- In a prosthetic hand this gear takes the turn of one shaft to another at right angles, to swing the thumb.
- The shafts pass each other 12.73 mm apart. This gear must turn 1.5 times as fast as its mate.
- Mate: hardened stainless steel, 18 teeth, normal module 0.6, 45° left-hand helix, 4 mm face.
- Its own shaft is a 5 mm hexagon. The fitter can't be expected to choose among the six ways to put the gear on.
- Along the shaft there are 4.1 mm between a cam below and a bush above; around it, a pocket 14.2 mm wide.
- Load: 0.5 N m at the mate's shaft if the thumb is blocked. Grease-packed.
- Yearly need: 200.

Crossed helical gears touch almost at a point and slide as they turn, so the flanks decide the material. The force along the mate's pitch circle is only 0.5 N m / 7.64 mm = 65 N, and square to the flanks 65 N / (cos 45° × cos 20°) = 98 N, but I estimate 1700 to 2100 MPa at the contact with a blocked thumb, still to be tested. Soft steel or bronze would not last. The gear is 42CrMo4, hobbed, then hardened and polished on its flanks.

The ratio gives 12 teeth. With shafts at right angles and a 45° mate, the helix is 45° left-handed too, and the pitch diameter comes to 10.2 mm. Twelve is a multiple of six, so the teeth stand alike whichever way the gear goes on its hexagon.

The face is 4 mm, which leaves 0.1 mm of end play. The hexagon is broached to 5.03 mm to slide on, with 1.4 mm of metal between its corners and the tooth roots.

The part in CadQuery (millimetres):

```python
"""Geneva helical gear."""

from math import acos, atan, cos, degrees, pi, radians, sin, sqrt, tan
import cadquery as cq

HEX = 5
HEX_PLAY = 0.03
FACE, BACKLASH, PRESSURE_ANGLE = 4, 0.04, 20  # of this gear and its mate
HELICAL_MODULE = 0.6
GENEVA_TEETH = 12
HELIX = -45


def polar(radius, angle):
    return radius * cos(radians(angle)), radius * sin(radians(angle))


def pitch_r(module, teeth, helix=0):
    return module * teeth / cos(radians(helix)) / 2


def tip_r(module, teeth, helix=0):
    return pitch_r(module, teeth, helix) + module


def gear_outline(module, teeth, helix, tip, z):
    """The section of an involute gear, drawn at a height z with a tooth on +x."""
    r = pitch_r(module, teeth, helix)
    pressure = atan(tan(radians(PRESSURE_ANGLE)) / cos(radians(helix)))
    base, root = r * cos(pressure), r - 1.25 * module

    def half_tooth(radius):
        roll = acos(min(base / radius, 1))
        return degrees(pi / (2 * teeth) - BACKLASH / 2 / r + tan(pressure) - pressure - tan(roll) + roll)

    radii = [root + (tip - root) * k / 5 for k in range(6)]
    sketch = cq.Workplane("XY", origin=(0, 0, z)).moveTo(*polar(root, -half_tooth(root)))
    for k in range(teeth):
        at, pitch = 360 * k / teeth, 360 / teeth
        rise, fall = ([polar(q, at + way * half_tooth(q)) for q in radii] for way in (-1, 1))
        sketch = (
            sketch.spline(rise[1:], includeCurrent=True)
            .threePointArc(polar(tip, at), fall[-1])
            .spline(fall[-2::-1], includeCurrent=True)
            .threePointArc(polar(root, at + pitch / 2), polar(root, at + pitch - half_tooth(root)))
        )
    return sketch.close()


def toothed(module, teeth, helix):
    """A helical gear about z, centred on z = 0, where it has a tooth on +x."""
    twist = degrees(FACE * tan(radians(helix)) / pitch_r(module, teeth, helix))
    return (
        gear_outline(module, teeth, helix, tip_r(module, teeth, helix), -FACE / 2)
        .twistExtrude(FACE, twist)
        .rotate((0, 0, 0), (0, 0, 1), -twist / 2)
    )


broach = cq.Workplane("XY").polygon(6, 2 * (HEX + HEX_PLAY) / sqrt(3)).extrude(FACE, both=True)

result = toothed(HELICAL_MODULE, GENEVA_TEETH, HELIX).cut(broach)
```
